Hiding the wiring above a meat fridge's chamber, this panel also carries the controls and a lamp, less than 1 kg in all, in damp air and under regular washing. With millimetres taken from its front face, underside and mid-plane (right positive), the side walls stand 495 apart, the roof is 50 up and the rear wall 438 back; two bearers, 24 wide and centred at ±160, offer flat undersides 1.5 up, from 38 to 368 back. The control housing, 493 × 51, sits on the front face, centred 24 up, with screw bosses at ±215 and cable plugs within ±180 across and ±13 in height; a 140 × 20 lamp hangs at −12, 248 back, with screw holes 60 to either side and its lead at the centre; a fan cover is screwed up from below at ±178, 335 back; cables pass a 20 mm bushing at −205, 418 back. Yearly need: 2,000.

One L-shaped sheet does both jobs: the flat part is the ceiling and a 49 mm upstand is the wall for the controls. It is 0.5 mm 304, which stands up to damp and washing, laser cut, folded once and polished.

The panel is 494 mm wide and stops 0.5 mm short of the rear wall, so that it slides in from the front. Six M4 screws hold it to the bearers at ±160 mm, 50, 98 and 308 mm back; the 1 mm left above the sheet takes the heads of the bearers' rivet nuts.

The front pair of screws carries the controls. Without it the front is too limp: the controls hang 98 mm ahead of the next screws, and every 100 g of them lowers the front edge by about 1 mm, until at some 400 g the sheet behind those screws bows up against the bearers; near the 1 kg limit the edge sinks some 7 mm in all. With the front pair, the edge sinks by about 1 mm under 1 kg: a beam as wide as the sheet gives 9.8 N × (50 mm)² × 98 mm / (3 × 1.0 N·m²) = 0.8 mm, and the sheet, held only at its screws, gives a little more. Each bearer needs a third M4 rivet nut for this, in a 6 mm hole 12 mm behind its front end, which is asked of the bearers' designer.

A 380 × 32 mm window behind the housing lets every plug be reached from the wiring space. The lamp gets a 16 mm hole for its lead and the cables a 20 mm one for their bushing. The fan cover's screws are undone for cleaning, so they run in M4 rivet nuts, not in the thin sheet.

The model, in FreeCAD:

```python
"""Ceiling panel, drawn in its place in the fridge.

The front face lies on y = 62, the underside on z = 745 and the mid-plane on x = 0; y runs to the back.
"""

import math

import FreeCAD as App
import Part
from FreeCAD import Vector

SKIN = 0.5
CLEAR = 5
GROMMET_HOLE = 20
NUT_HOLE = 6
HALF = 297.5
TOP = 845
WALL = 50
INSIDE = HALF - WALL
ROOF = TOP - WALL
REAR = 500
CEILING_Y, CEILING_Z, CEILING_PORT = 62, 745, (-205, 480)
HOUSING_Z = 769
HOUSING_BOSS = 215
CONTROL_BOARD = (380, 40)
SHIELD_X = -12
SHIELD_Y = 280
COVER_Y = 405
COVER_HALF = 190
COVER_LIP = 16
BOTH = (-1, 1)

LAMP = (SHIELD_X, SHIELD_Y + 30)
SCREWS = {
    "housing": [(s * HOUSING_BOSS, HOUSING_Z) for s in BOTH],
    "lamp": [(LAMP[0] + x, LAMP[1]) for x in (-60, 60)],
    "ceiling": [(s * 160, y) for s in BOTH for y in (112, 160, 370)],  # the front pair carries the controls
    "cover": [(s * (COVER_HALF - 12), COVER_Y - COVER_LIP / 2) for s in BOTH],
}


def drill_front(d, places):
    return [Part.makeCylinder(d / 2, SKIN, Vector(x, CEILING_Y, z), Vector(0, 1, 0)) for x, z in places]


def drill_floor(d, places):
    return [Part.makeCylinder(d / 2, SKIN, Vector(x, y, CEILING_Z)) for x, y in places]


def point(y, z):
    return Vector(0.5 - INSIDE, y, z)


def line(a, b):
    return Part.LineSegment(a, b).toShape()


# sheet bent up along the front, inside radius SKIN
bend_y, bend_z = CEILING_Y + 2 * SKIN, CEILING_Z + 2 * SKIN


def bend(r):
    m = r * math.sqrt(0.5)
    return Part.Arc(
        point(bend_y - r, bend_z), point(bend_y - m, bend_z - m), point(bend_y, bend_z - r)
    ).toShape()


profile = Part.Wire([
    line(point(CEILING_Y, ROOF - 1), point(CEILING_Y, bend_z)),
    bend(2 * SKIN),
    line(point(bend_y, CEILING_Z), point(REAR - 0.5, CEILING_Z)),
    line(point(REAR - 0.5, CEILING_Z), point(REAR - 0.5, CEILING_Z + SKIN)),
    line(point(REAR - 0.5, CEILING_Z + SKIN), point(bend_y, CEILING_Z + SKIN)),
    bend(SKIN),
    line(point(CEILING_Y + SKIN, bend_z), point(CEILING_Y + SKIN, ROOF - 1)),
    line(point(CEILING_Y + SKIN, ROOF - 1), point(CEILING_Y, ROOF - 1)),
])
panel = Part.Face(profile).extrude(Vector(2 * INSIDE - 1, 0, 0))

# window for the board's plugs
window = Part.makeBox(
    CONTROL_BOARD[0], SKIN, 32, Vector(-CONTROL_BOARD[0] / 2, CEILING_Y, HOUSING_Z - 16)
)
corners = [e for e in window.Edges if abs(e.tangentAt(e.FirstParameter).y) > 0.9]
window = window.makeFillet(4, corners)

panel = panel.cut(
    [window]
    + drill_floor(GROMMET_HOLE, [CEILING_PORT])
    + drill_floor(16, [LAMP])
    + drill_front(CLEAR, SCREWS["housing"])
    + drill_floor(CLEAR, SCREWS["lamp"] + SCREWS["ceiling"])
    + drill_floor(NUT_HOLE, SCREWS["cover"])
)

result = panel
Part.show(result)
```
